A motor turns a floor robot's brush roller through one gear and a belt. This part carries that drive and shuts the end of the roller's channel against dirt.

Datum: the motor's axis and mounting face; u runs toward the roller, v across, heights away from the motor.

- Motor: nose 6.4 mm across, two M3 threads at v = ±8.5.
- Steel gear pin of 2 mm at u = 12; a cover holds its far end.
- Roller bush at u = 41.75: 9 mm outside, 3.8 mm long, with an 11 mm flange on the drive side.
- Channel round the roller's axis: 21.5 mm radius inside, 23.5 mm outside. It is open toward the floor, 50 degrees from u toward v, and the end wall may reach 5.8 mm that way. Beyond that, the brush guard has a round hollow for the drive, of 11.2 mm radius about the roller's axis.
- The channel's housing has screw holes at (21, 15) and (17, −14.8).
- The cover meets this part at 7 mm height.
- A jammed roller loads this end of the pin with about 15 N.
- The drive must hold together before it is fitted.
- 50,000 a year.

The datum face becomes a 2 mm floor that does three jobs: motor mount, gear case and end wall of the channel. Moulded ABS gives all three in one piece, and everything draws along the shafts without side cores.

The case follows the drive, with a 14 mm radius round the motor's axis and 10.6 mm round the roller's, and walls 2 mm thick at the floor. A tongue 1 mm high on the rim locates the cover and keeps dust out. The floor widens to a 23.5 mm radius over the channel and is cut off 5.8 mm toward the floor. Only the case's round end goes further, to 10.6 mm, in the guard's hollow.

The pin is pressed into a 1.97 mm hole, 1.5 mm deep in a small boss. The first 0.2 mm is a lead-in and the last 0.35 mm or so faces the chamfer on the pin's end. Neither carries anything, so under 15 N the seat bears 15 / (2 × 0.95) = 7.9 MPa. The bush is pressed with 0.06 mm into a seat as long as its body.

Two bosses pass the long screws into the housing. Two outer ears have pilot holes of their own for the cover, so the drive is a closed unit before it reaches the robot.

The part in CadQuery (millimetres):

```python
"""Drive case. Its floor also closes the end of the roller's channel."""

from math import acos, atan2, cos, degrees, hypot, radians, sin, sqrt, tan
import cadquery as cq

WALL, THIN = 2.5, 2  # shells, and inner mouldings
SEAT_DRAFT = 0.7  # on journals and seats
DECK_Z = 79
CEILING_Z = DECK_Z - WALL
CLEAR = 2.9
PILOT_S = 1.75
PINION = 12
STAGES = [(0.5, 36), (0.6, 30), (0.8, 28)]  # module and teeth of gears; this drive has only the first
FIRST_U = STAGES[0][0] * (PINION + STAGES[0][1]) / 2  # the gear's pin, from the motor's axis
CASE_END_R = 14
GEAR_Z = (2.7, 15.3)  # the gear's hub begins at the first height; the second is not used here
PIN_SEAT = 1.97
BUSH_SEAT = 8.94
BUSH_L = 3.8
MOTOR_HOLES = 8.5
ROLLER_Z = 70.5
CHANNEL_R = 21.5
BELT_SPAN = 29.75
PULLEY_U = FIRST_U + BELT_SPAN
DRIVE_SLOPE = 40
DRIVE_SPLIT = 7
DRIVE_END_R = 10.6
DRIVE_SCREWS, DRIVE_COVER_SCREWS = [(21, 15), (17, -14.8)], [(-16.3, 0), (33, -13.6)]


def level(z):
    return cq.Workplane("XY", origin=(0, 0, z))


def polar(r, angle, at=(0, 0)):
    return at[0] + r * cos(radians(angle)), at[1] + r * sin(radians(angle))


def link(a, ra, b, rb, z=0):
    """Two circles and the tangents between them."""
    way = degrees(atan2(b[1] - a[1], b[0] - a[0]))
    spread = degrees(acos((ra - rb) / hypot(b[0] - a[0], b[1] - a[1])))
    return (
        level(z)
        .moveTo(*polar(ra, way + spread, a))
        .threePointArc(polar(ra, way + 180, a), polar(ra, way - spread, a))
        .lineTo(*polar(rb, way - spread, b))
        .threePointArc(polar(rb, way, b), polar(rb, way + spread, b))
        .close()
    )


def bore(places, d, mouth, end, lead=0.3, draft=0):
    """Holes from mouth down to end, with a lead-in; d holds at half their depth."""
    lean = (mouth - end) / 2 * tan(radians(draft))
    one = (
        cq.Workplane("XZ")
        .polyline([(0, mouth), (d / 2 + lean + lead, mouth), (d / 2 + lean, mouth - lead), (d / 2 - lean, end), (0, end)])
        .close()
        .revolve(360, (0, 0, 0), (0, 1, 0))
        .val()
    )
    return cq.Workplane("XY").pushPoints(places).eachpoint(lambda loc: one.moved(loc))


def seat(places, d, mouth, end, lead=0.3):
    return bore(places, d, mouth, end, lead, SEAT_DRAFT)


def case_ear(at, length):
    """A lug on the outside of a case whose shafts span this length."""
    u, v = at
    du, dv = min(max(u, 0), length) - u, -v
    reach = 7 / hypot(du, dv)
    return link(at, 2.9, (u + du * reach, v + dv * reach), 2.91)


def drive_case_plan(inset, z=0):
    return link((0, 0), CASE_END_R - inset, (PULLEY_U, 0), DRIVE_END_R - inset, z)


r, top = CHANNEL_R + THIN, CEILING_Z - 0.2 - ROLLER_Z
half = sqrt(r * r - top * top)
end_wall = (
    cq.Workplane("XY", origin=(PULLEY_U, 0, 0))
    .transformed(rotate=(0, 0, -DRIVE_SLOPE))
    .moveTo(-half, top)
    .threePointArc((0, -r), (half, top))
    .close()
    .extrude(THIN)
)

# Walls, with the screws' bosses and lugs
part = drive_case_plan(0).extrude(DRIVE_SPLIT, taper=1).union(end_wall)
for at in DRIVE_SCREWS:
    part = part.union(level(0).moveTo(*at).circle(3.25).extrude(DRIVE_SPLIT, taper=1))
for at in DRIVE_COVER_SCREWS:
    part = part.union(case_ear(at, PULLEY_U).extrude(DRIVE_SPLIT, taper=1))

# Tongue, clear of the screws' bosses, and the inside
part = (
    part.union(drive_case_plan(1.15, DRIVE_SPLIT).extrude(1))
    .cut(level(DRIVE_SPLIT).pushPoints(DRIVE_SCREWS).circle(3.3).extrude(2))
    .cut(drive_case_plan(THIN, DRIVE_SPLIT + 1).extrude(THIN - DRIVE_SPLIT - 1, taper=1))
)

# The pin's boss and the bush's seat
part = (
    part.union(level(THIN).moveTo(FIRST_U, 0).circle(2.5).extrude(GEAR_Z[0] - 0.2 - THIN))
    .union(level(THIN).moveTo(PULLEY_U, 0).circle(6.5).extrude(BUSH_L - THIN))
    .cut(bore([(FIRST_U, 0)], PIN_SEAT, GEAR_Z[0] - 0.2, 1, 0.2))
    .cut(seat([(PULLEY_U, 0)], BUSH_SEAT, BUSH_L, 0))
)

# The motor's holes and the screws' holes
part = (
    part.cut(level(0).circle(3.3).extrude(THIN))
    .cut(level(0).pushPoints([(0, MOTOR_HOLES), (0, -MOTOR_HOLES)]).circle(1.65).extrude(THIN))
    .cut(seat(DRIVE_SCREWS, CLEAR, DRIVE_SPLIT, 0))
    .cut(seat(DRIVE_COVER_SCREWS, PILOT_S, DRIVE_SPLIT, 1.5, 0.2))
)

result = part
```
